The body of a hand-set relief valve for clean air: it must lift from below 0.1 up to 0.6 bar and vent up to 25 m³/h to the room. Heights are from the top of its sealing ring (27.3 x 31.9 mm), which lies on a housing with a G 3/4 thread.

- Knob: M36 x 1.5 thread, 14.5 mm long from its rim, then a bore of about 33.5 mm. The rim moves from 20 to 25 mm; the roof inside is 24 mm above it. A 3 mm stop screw, 11.5 mm above the rim, reaches in to a 30 mm circle.
- O-ring, 30 x 2: seals and brakes the knob.
- Disc: 52 g, 25.7 mm guide, 13 mm long, above a nose 15 mm across and 5 mm high.
- Spring: 1.2 N/mm, 24.3 mm free, standing 7 mm above the disc's underside and pushed by the knob's roof.

Both ends of the knob's travel need firm stops. 400 a year.

I start at the seat. Placed 18 mm up, it leaves the spring 19 mm long with the knob down: 5.3 mm x 1.2 = 6.4 N, plus 0.5 N of disc. A 12 mm hole (113 mm²) then lifts at 0.61 bar. With the knob up it lifts at 0.08 bar.

Eight 5 mm holes round the seat, just outside the 15 mm nose, lead down into an open groove round the neck. Together they have 157 mm², more than the seat.

The body is turned from 6061-T6 bar, 36 mm across. The 32 mm hexagon covers the sealing ring. It sits below the vent groove, so the wrench's torque never passes the thin neck there.

The top, at 44 mm, stops the knob's roof. A groove 29 mm across, between 29.5 and 38 mm, gives the stop screw its run and keeps the knob on. It leaves a wall of only 1.5 mm round the 26 mm bore, enough for hand loads. The O-ring is squeezed about 13%.

CAD program (build123d, mm):

```python
"""Pressure valve body. Surplus air comes up under the disc, and leaves by eight holes into a groove round the neck."""

from math import cos, radians, sin
from build123d import *

G34 = 26.44
VALVE_D = 36
VALVE_AF = 32
VALVE_HEX = 9
VALVE_NECK = 31.5
VALVE_THREAD = (15, 29.5)
VALVE_TAIL, VALVE_TOP, VALVE_SPIGOT, VALVE_BORE, SEAT_D, SEAT_Z = 12, 44, 33.2, 26, 12, 18
STOP_ROOT = 29
STOP_TOP = 38
GROOVE_D, GROOVE_W, GROOVE_Z, RELIEF = 30, 2.65, 40, (23.5, 3.15)  # the O-ring clears the knob's thread; it is squeezed 13% and fitted with silicone grease
BYPASS_D = 5
BYPASS_R = 10.25
VENT_ROOT, VENT_DEPTH, VENT_ANGLES = 18, 7.5, range(0, 360, 45)


def around(r, angle):
    return r * sin(radians(angle)), r * cos(radians(angle))


def circle(r, angles):
    return [around(r, 90 - a) for a in angles]


Z = Vector(0, 0, 1)


def at_z(z, places):
    return [(x, y, z) for x, y in places]


def section(*corners, plane=Plane.XZ):
    """A sketch through corners (u, v), or (u, v, radius) where they are rounded."""
    with BuildSketch(plane) as sketch:
        Polygon(*[c[:2] for c in corners], align=None)
        for u, v, r in (c for c in corners if len(c) > 2):
            fillet(sketch.vertices().sort_by_distance((u, v, 0))[0], r)
    return sketch.sketch


def rods(places, way, d, length, mode=Mode.ADD):
    add([Solid.make_cylinder(d / 2, length, Plane(p, z_dir=way)) for p in places], mode=mode)


def holes(places, way, d, depth):
    rods(places, way, d, depth, Mode.SUBTRACT)


def drilled(places, way, d, depth):
    """Holes that end in the drill's point."""
    holes(places, way, d, depth)
    add([Solid.make_cone(d / 2, 0, 0.3 * d, Plane(Vector(p) + way * depth, z_dir=way)) for p in places], mode=Mode.SUBTRACT)


def valve_body():
    """The body before its air passages are cut: G 3/4 tail, hexagon, thread, stop groove and O-ring groove for the knob, and the disc's guide."""
    r, (low, high), (relief_d, relief_w) = VALVE_D / 2, VALVE_THREAD, RELIEF
    with BuildPart() as body:
        revolve(section((0, -VALVE_TAIL), (G34 / 2 - 1.2, -VALVE_TAIL), (G34 / 2, 1.2 - VALVE_TAIL), (G34 / 2, -relief_w), (relief_d / 2, -relief_w), (relief_d / 2, 0),
                        (r, 0), (r, VALVE_HEX), (VALVE_NECK / 2, VALVE_HEX), (VALVE_NECK / 2, low), (r, low), (r, high - 1), (r - 1, high),
                        (STOP_ROOT / 2, high), (STOP_ROOT / 2, STOP_TOP), (VALVE_SPIGOT / 2, STOP_TOP),
                        (VALVE_SPIGOT / 2, GROOVE_Z), (GROOVE_D / 2, GROOVE_Z), (GROOVE_D / 2, GROOVE_Z + GROOVE_W), (VALVE_SPIGOT / 2, GROOVE_Z + GROOVE_W),
                        (VALVE_SPIGOT / 2, VALVE_TOP), (VALVE_BORE / 2, VALVE_TOP), (VALVE_BORE / 2, SEAT_Z), (0, SEAT_Z)))
        with BuildSketch():
            Circle(VALVE_D)
            RegularPolygon(VALVE_AF / 2, 6, major_radius=False, rotation=30, mode=Mode.SUBTRACT)
        extrude(amount=VALVE_HEX, mode=Mode.SUBTRACT)
    return body.part


def bypass_holes(angles, depth):
    drilled(at_z(SEAT_Z, circle(BYPASS_R, angles)), -Z, BYPASS_D, depth)


def make_ring(bore, d, height):
    with BuildPart() as ring:
        rods([(0, 0, 0)], Z, d, height)
        Hole(bore / 2)
    return ring.part


with BuildPart() as body:
    add(valve_body())
    Hole(SEAT_D / 2)
    add(Pos(0, 0, VALVE_HEX) * make_ring(VENT_ROOT, VALVE_D, GROOVE_W), mode=Mode.SUBTRACT)
    bypass_holes(VENT_ANGLES, VENT_DEPTH)

result = body.part
```
